A drone's camera tilts between the two ends of this yoke, which itself rolls by 30° each way. The datum is where both axes cross; x runs along the tilt axis, y back along the roll axis. The roll motor's face is at y = 91.9, with four M3 threads on a 20 mm circle. A fixed 8 mm stop pin stands 31 mm above its axis. A stiffening box tube, 25.4 mm high, lies along the front at y = 90. The tilt motor's base is at x = -96.5, with four M3 threads on 30 mm. Opposite, a bearing housing sits on a face at x = 101.5, with three M3 threads on 26 mm and a 13 mm bearing to be shut in. That side also holds an M4 stop screw 26 mm from the tilt axis, up and to the front at 45°. Leads pass through both motors' hollow shafts. Camera and cradle weigh 0.8 kg and may see 2.5 g. Build 100 yearly.

Three flat faces at right angles make a U, so I laser-cut the yoke from 1.9 mm 5052-H32 sheet and bend it twice.

- The arms are 34 mm high with 42 mm round ends. A landing puts about 10 N on each at a lever of 88 mm. Over a modulus of 366 mm³ that is under 3 MPa.
- A flat bar is weak in twist, and the box tube takes care of that. Eight rivet holes near the ends join the two, and two slots lighten the bar behind the tube.
- A lobe of 41 mm radius rises from the bar for the stop pin. Its arc slot is 9.2 mm wide and ends about 3° past the working range, so software stops the camera first.
- The far arm has an 11 mm hole. It passes the pivot but covers the edge of the 13 mm bearing. An ear carries the stop screw.
- Holes of 9 mm take rubber bushes or sleeves for the leads.

CAD program (build123d, mm):

```python
"""Yoke. Turns with the roll motor's bell. The origin is where the axes cross."""

import math
from build123d import *

M3_CLEAR, M4_CLEAR = 3.4, 4.5
RIVET_HOLE = 3.3
THIN, THICK = 1.52, 1.9  # sheet gauges
BEND_R = 2
ROLL_RANGE = 30
STOP_SPARE, STOP_PLAY = 2, 1.2
ROLL_STOP_R = 31
ROLL_STOP_D = 8
TILT_STOP_R, TILT_STOP_ANGLE, TILT_STOP_EAR = 26, 135, 7
DRIVE_H = 26
DRIVE_BASE_PCD = 30
DRIVE_BELL_PCD = 20
DRIVE_HOLE = 9
CRADLE_X = 10
CRADLE_W = 158
CRADLE_T = THIN
CRADLE_SIDE = CRADLE_W / 2 + CRADLE_T
SLEEVE_L = 11
YOKE_Y, YOKE_H, YOKE_END_D, YOKE_LOBE_R = 90, 34, 42, 41
BRACE_RIVET_INSETS, BRACE_RIVET_Z = (8, 24), 7
YOKE_DRIVE_X = CRADLE_X - CRADLE_SIDE - DRIVE_H
YOKE_PIVOT_X = CRADLE_X + CRADLE_SIDE + SLEEVE_L - THICK
YOKE_LEAD_Y, YOKE_BAR_WINDOW = 52, (46, 36, 20)  # where the leads cross the arm; middle, length and width of a window
HOUSING_THROAT = 11
HOUSING_PCD = 26


def polar(radius, angle):
    return radius * math.cos(math.radians(angle)), radius * math.sin(math.radians(angle))


def bolt_circle(diameter, count=4, start=45):
    return [polar(diameter / 2, start + k * 360 / count) for k in range(count)]


def sheet_bend(plane, thickness, width):
    """A quarter bend about the plane's y axis, from its +x round to its +z, width wide and centred."""
    with BuildPart() as bend:
        with BuildSketch(plane):
            with Locations((BEND_R + thickness / 2, 0)):
                Rectangle(thickness, width)
        revolve(axis=Axis(plane.origin, -plane.y_dir), revolution_arc=90)
    return bend.part


def drive_holes(pitch_circle):
    """The way for the leads and four screws of a gimbal motor."""
    with BuildSketch() as holes:
        Circle(DRIVE_HOLE / 2)
        with Locations(bolt_circle(pitch_circle)):
            Circle(M3_CLEAR / 2)
    return holes.sketch


def stop_slot(radius, pin, first, last):
    """The arc in which a stop pin runs, a little further than the controller's range."""
    with BuildSketch() as slot:
        with BuildLine(mode=Mode.PRIVATE) as path:
            CenterArc((0, 0), radius, first - STOP_SPARE, last - first + 2 * STOP_SPARE)
        SlotArc(path.wire(), pin + STOP_PLAY)
    return slot.sketch


def yoke_arm():
    with BuildSketch() as arm:
        Rectangle(YOKE_Y - BEND_R, YOKE_H, align=(Align.MIN, Align.CENTER))
        Circle(YOKE_END_D / 2)
    return arm.sketch


HOUSING_SCREWS = bolt_circle(HOUSING_PCD, 3, 60)
BRACE_ENDS = (YOKE_DRIVE_X + BEND_R, YOKE_PIVOT_X - BEND_R)
BRACE_RIVETS = [(end + way * inset, side * BRACE_RIVET_Z) for end, way in zip(BRACE_ENDS, (1, -1)) for inset in BRACE_RIVET_INSETS for side in (-1, 1)]

(left, right), bend_y = BRACE_ENDS, YOKE_Y - BEND_R
with BuildPart() as yoke:
    with BuildSketch(Plane.XZ.offset(-YOKE_Y)):
        with Locations((left, 0)):
            Rectangle(right - left, YOKE_H, align=(Align.MIN, Align.CENTER))
        with BuildLine():
            CenterArc((0, 0), YOKE_LOBE_R, 0, 180)
            Line((-YOKE_LOBE_R, 0), (YOKE_LOBE_R, 0))
        make_face()
        with GridLocations(2 * YOKE_BAR_WINDOW[0], 0, 2, 1):
            SlotOverall(*YOKE_BAR_WINDOW[1:], mode=Mode.SUBTRACT)
        add(drive_holes(DRIVE_BELL_PCD), mode=Mode.SUBTRACT)
        add(stop_slot(ROLL_STOP_R, ROLL_STOP_D, 90 - ROLL_RANGE, 90 + ROLL_RANGE), mode=Mode.SUBTRACT)
        with Locations(BRACE_RIVETS):
            Circle(RIVET_HOLE / 2, mode=Mode.SUBTRACT)
    extrude(amount=-THICK)
    add(sheet_bend(Plane((right, bend_y, 0), x_dir=(1, 0, 0), z_dir=(0, 1, 0)), THICK, YOKE_H))
    add(sheet_bend(Plane((left, bend_y, 0), x_dir=(-1, 0, 0), z_dir=(0, 1, 0)), THICK, YOKE_H))
    with BuildSketch(Plane.YZ.offset(YOKE_DRIVE_X)):
        add(yoke_arm())
        add(drive_holes(DRIVE_BASE_PCD), mode=Mode.SUBTRACT)
        with Locations((YOKE_LEAD_Y, 0)):
            Circle(DRIVE_HOLE / 2, mode=Mode.SUBTRACT)
    extrude(amount=-THICK)
    with BuildSketch(Plane.YZ.offset(YOKE_PIVOT_X)):
        add(yoke_arm())
        SlotCenterPoint(polar(TILT_STOP_R / 2, TILT_STOP_ANGLE), polar(TILT_STOP_R, TILT_STOP_ANGLE), 2 * TILT_STOP_EAR)
        Circle(HOUSING_THROAT / 2, mode=Mode.SUBTRACT)
        with Locations(HOUSING_SCREWS):
            Circle(M3_CLEAR / 2, mode=Mode.SUBTRACT)
        with Locations(polar(TILT_STOP_R, TILT_STOP_ANGLE)):
            Circle(M4_CLEAR / 2, mode=Mode.SUBTRACT)
    extrude(amount=THICK)

result = yoke.part
```
